- Closes the snout through which a pool robot's drive shaft leaves its sealed motor box. It supports and seals the shaft.
- Distances run outward from the gearmotor's face, in mm, on the shaft's axis.
- Gearmotor: held by a 2 mm plate, 42.3 across, which must be clamped from outside at 2.
- Snout: bore 42.6, widened to 46.3 from 6.5 to its end at 9.8, for an O-ring 42 x 2.5. Holes for two 4.2 mm screws at (±27.2, −4.5).
- Shaft: 8 mm, with a 688 bearing (8 x 16 x 5) and a lip seal 8 x 22 x 7.
- Gear force: 173 N at 39; the shaft's inner support is at 0.
- The hull wall has a 28.4 hole; a rotating hub starts at 25.5.
- Water to 5 m depth.
- 30,000 a year.

One piece has to line up bearing, seal and snout, so I mould it in glass-filled polypropylene, which needs no protection in pool water. Moulding alone would not hold the bearing's fit, so that seat is bored afterwards to 15.92 mm.

The bearing sits from 9.8 to 14.8 mm. By levers it carries 173 x 39 / 12.3 = 550 N at peak, or 6.9 MPa on its 16 x 5 mm seat. The seal lies outside it, in a 21.85 mm bore, and meets the water first.

The spigot reaches in to the gearmotor's plate. The flange then stands 0.2 mm off the snout, so the two screws clamp the plate and not the snout's rim. Between spigot and snout the O-ring is squeezed by about a quarter.

The nose is 28 mm across and ends at 24 mm, clear of the hub. A narrow groove round the bearing's sleeve keeps the walls near 2.3 mm.

The model, in OpenSCAD:

```openscad
// Drive cap. Z runs outward along the shaft, with the gearmotor's face at z = 137.

$fn = 180;
eps = 0.01;

CLEAR = 4.6;
SEAT = 2.5;  // plastic between the groove's end and the seal
PRESS = 0.08;  // interference of the press fits
UNIT_WALL = 3;
SNOUT_X = 147;
SNOUT_BORE = 42.6;
SNOUT_R = 25;
CAP_EAR = [27.2, -4.5];
NOSE_D = 28;
NOSE_END = 161;
SEAL = [22, 7];  // 8 x 22 x 7, to the sizes of DIN 3760
SEAL_BORE = 21.85;
BEARING = [16, 5];  // 688
GEARMOTOR_X = 137;
PLATE_T = 2;

CAP_EARS = [for (s = [-1, 1]) [s * CAP_EAR[0], CAP_EAR[1]]];
BEARING_X = NOSE_END - SEAL[1] - 2.2 - BEARING[1];
BEARING_SEAT_D = BEARING[0] - PRESS;

r = SNOUT_BORE / 2 - 0.1;
face = SNOUT_X + UNIT_WALL;
seal = NOSE_END - SEAL[1] - 0.5;
start = GEARMOTOR_X + PLATE_T;
seat = BEARING_SEAT_D / 2;

// A block with corner radius r.
module block(x0, x1, y0, y1, z0, z1, r) {
    translate([0, 0, z0])
        linear_extrude(z1 - z0)
            offset(r) offset(delta = -r)
                translate([x0, y0]) square([x1 - x0, y1 - y0]);
}

// spigot, flange and nose, with seats for the DIN 3760 seal and the 688 bearing
module body() {
    rotate_extrude()
        polygon([
            [r - 2.5, start],
            [r - 0.6, start],
            [r - 0.05, start + 0.6],
            [r + 0.05, SNOUT_X],
            [SNOUT_R, SNOUT_X],
            [SNOUT_R, face],
            [NOSE_D / 2, face],
            [NOSE_D / 2 - 0.12, NOSE_END - 0.8],
            [NOSE_D / 2 - 0.9, NOSE_END],
            [SEAL[0] / 2 + 0.4, NOSE_END],
            [SEAL_BORE / 2, NOSE_END - 0.5],
            [SEAL_BORE / 2, seal],
            [6.6, seal],
            [6.6, BEARING_X + BEARING[1]],
            [seat, BEARING_X + BEARING[1]],
            [seat, BEARING_X],
            [BEARING[0] / 2 + 0.4, BEARING_X - 0.6],
            [10.2, BEARING_X - 0.6],
            [10.3, seal - SEAT],
            [11.7, seal - SEAT],
            [11.8, SNOUT_X],
            [r - 2.7, SNOUT_X]
        ]);
}

module cap() {
    difference() {
        union() {
            body();
            for (s = [0, 1])
                mirror([s, 0, 0])
                    block(0.8 * CAP_EAR[0], CAP_EAR[0] + 4.6,
                          CAP_EAR[1] - 5, CAP_EAR[1] + 5, SNOUT_X, face, 3);
        }
        for (at = CAP_EARS)
            translate([at[0], at[1], SNOUT_X - eps])
                cylinder(d = CLEAR, h = UNIT_WALL + 2 * eps);
    }
}

cap();
```
